Please design the panel that closes the rear of a bathroom cabinet and keeps the case square when someone shoves it sideways.

Datum: centre line and upper face of the cabinet's floor. The side walls are 704 apart. Walls and floor have grooves 6.4 wide and 7 deep for this panel. A rail crosses 594 up. An upright divider 15 thick touches the panel's front up to 327, centred 91.5 to the left, with pilots for 4 x 30 screws 73 and 158 up. Above 327 it is cut back by at least 65, to clear the left stop valve.

House plumbing must pass through. A 32 mm waste pipe comes on the centre line, anywhere from 234 to 387 up. Two stop valves come 101.5 either side, 361 to 412 up. Levelling can raise the cabinet another 10. The bay left of the divider is seen whenever its door is open, so keep it as closed as you can; the right bay is hidden. The air is damp. Volume is 2,000 a year.

A thin sheet glued into grooves on three edges braces the case well, because it would have to shear before the case could lean. I use 6 mm MDF, routed and painted, with bare edges for the glue.

The panel is 717 wide and 599.5 high. It enters each groove by 6.5, leaving 0.5 for glue, and stops 1 mm below the rail.

One opening serves all the pipes: 160 each side of centre, starting 188 up. The lowest waste pipe has its underside at 218, so 20 mm remains even with the levellers fully out. On the left the opening stops at 443, which is 31 above the highest stop's centre. From 60 left of centre it rises to 528. That step is on the hidden side of the divider. Its corners have a 20 mm radius, which suits the cutter and avoids sharp notches.

From 60 left of centre outwards, the opening's lower edge is raised to 320. The lowest stop's centre is at 351 with the levellers fully out, and 320 is 31 below that. An edge at 188 all the way across would leave another 132 mm of height open in the bay that is seen, for no pipe.

Two countersunk holes take the screws into the divider.

CAD program (OpenSCAD, mm):

```openscad
// Back.

$fn = 96;

BOARD = 18;
THIN = 15;
SKIN = 6;
TONGUE = 6.5;
MEDIUM = [4, 30];
WIDTH = 740;
HEIGHT = 846;
LEG_H = 150;
GLIDE_H = 4;
UNDERSIDE = GLIDE_H + LEG_H;
DECK = UNDERSIDE + BOARD;
INSIDE = WIDTH / 2 - BOARD;
BAY_X = -84;
DIVIDER_X = BAY_X - THIN / 2;
BACK_SCREW_ZS = [245, 330];
REAR_RAIL_H = 80;
BACK_TOP = HEIGHT - REAR_RAIL_H - 1;  // the rear rail has room to swell
// plumbing opening in the back, about the drain
WINDOW_X = 160;
WINDOW_SILL = 360;
WINDOW_TOP = 700;
WINDOW_R = 20;
// left of the step it is open for the stop valve only
WINDOW_STEP_X = -60;
WINDOW_STEP_SILL = 492;
WINDOW_STEP_Z = 615;
EPS = 0.01;

module window() {
    translate([0, SKIN + EPS, -DECK])
        rotate([90, 0, 0])
            linear_extrude(SKIN + 2 * EPS)
                // rounds the inner and the outer corners
                offset(r = WINDOW_R)
                    offset(r = -2 * WINDOW_R)
                        offset(delta = WINDOW_R)
                            polygon([
                                [-WINDOW_X, WINDOW_STEP_SILL],
                                [WINDOW_STEP_X, WINDOW_STEP_SILL],
                                [WINDOW_STEP_X, WINDOW_SILL],
                                [WINDOW_X, WINDOW_SILL],
                                [WINDOW_X, WINDOW_TOP],
                                [WINDOW_STEP_X, WINDOW_TOP],
                                [WINDOW_STEP_X, WINDOW_STEP_Z],
                                [-WINDOW_X, WINDOW_STEP_Z]
                            ]);
}

// countersunk screw hole, down from z = 0 when turned upright
module screw_hole() {
    rotate([90, 0, 0])
        translate([0, 0, -EPS]) {
            cylinder(h = MEDIUM[1] + EPS, d = MEDIUM[0] + 0.5);
            cylinder(h = MEDIUM[0] + EPS, r1 = MEDIUM[0] + EPS, r2 = 0);
        }
}

module back() {
    difference() {
        translate([-(INSIDE + TONGUE), 0, -TONGUE])
            cube([2 * (INSIDE + TONGUE), SKIN, BACK_TOP - DECK + TONGUE]);
        window();
        for (z = BACK_SCREW_ZS)
            translate([DIVIDER_X, SKIN, z - DECK])
                screw_hole();
    }
}

back();
```
